After a servo motor's stator is wound, each slot has to be shut, so that no wire can escape toward the rotor. This part does that.

- It goes into an insulating channel 146 mm long. Inside, the channel is 4.8 mm wide at the mouth end and 8.3 mm wide at the bottom, 13 mm away, with 0.7 mm inner radii at the mouth end.
- Two lips, 0.5 mm thick, leave a 2.4 mm opening in the channel's mouth. Bare iron begins right behind them.
- Behind it lie 81 enamelled wires of 0.8 mm that fill most of the channel.
- Surface path from wire to iron: at least 2.5 mm, at 325 V.
- Pushed in from one end, then varnished. Must bear 180 °C.
- Need: 60,000 a year.

A flat strip would cover the opening, but the path from a wire round its edge to the iron would be little more than the width of a lip, about 1.2 mm. So the section is a shallow cup. Its base lies on the lips, and its two legs run 1.8 mm up the channel's walls. A leak must now follow a leg down and then cross the lip: 1.8 + 1.2 = 3 mm.

The legs follow the slope of the walls. At 4.8 mm wide, the cup cannot fall through the 2.4 mm opening.

The wall is 0.5 mm throughout, and the hollow of the cup stays free for wires, so the winding loses little room. It is drawn in PPSU, which bears 180 °C, and cut to 146 mm, flush with the channel at both ends.

CAD program (FreeCAD, mm):

```python
"""Slot wedge."""

from math import cos, radians, tan
import FreeCAD as App
import Part
from FreeCAD import Vector

SLOTS = 24
STACK_L = 140
SLOT_ANGLE = 360 / SLOTS
TOOTH_W = 4
SLOT_IN = 37
LINER_T, WEDGE_T = 0.5, 0.5
LINER_L, FOLD_R = STACK_L + 6, 1.2
WEDGE_H = 1.8  # the wedge is cupped inside the liner's lips: 3 mm of creepage from wire to iron


def slot_half_width(radius):
    return radius * tan(radians(SLOT_ANGLE / 2)) - TOOTH_W / 2 / cos(radians(SLOT_ANGLE / 2))


def slot_room(inset):
    """The slot behind the tooth tips, inset from the iron, up to the top of the wedge."""
    side = inset / cos(radians(SLOT_ANGLE / 2))
    x0, x1 = SLOT_IN + inset, SLOT_IN + LINER_T + WEDGE_H
    y0, y1 = slot_half_width(x0) - side, slot_half_width(x1) - side
    z = -LINER_L / 2
    outline = Part.makePolygon([
        Vector(x0, -y0, z),
        Vector(x1, -y1, z),
        Vector(x1, y1, z),
        Vector(x0, y0, z),
        Vector(x0, -y0, z),
    ])
    room = Part.Face(outline).extrude(Vector(0, 0, LINER_L))
    folds = [e for e in room.Edges if abs(e.Length - LINER_L) < 1e-4 and abs(e.CenterOfMass.x - x0) < 1e-4]
    return room.makeFillet(FOLD_R - inset, folds)


# A cup that lies on the liner's lips and laps both of its legs.
wedge = slot_room(LINER_T).cut(slot_room(LINER_T + WEDGE_T))

result = wedge
Part.show(result)
```
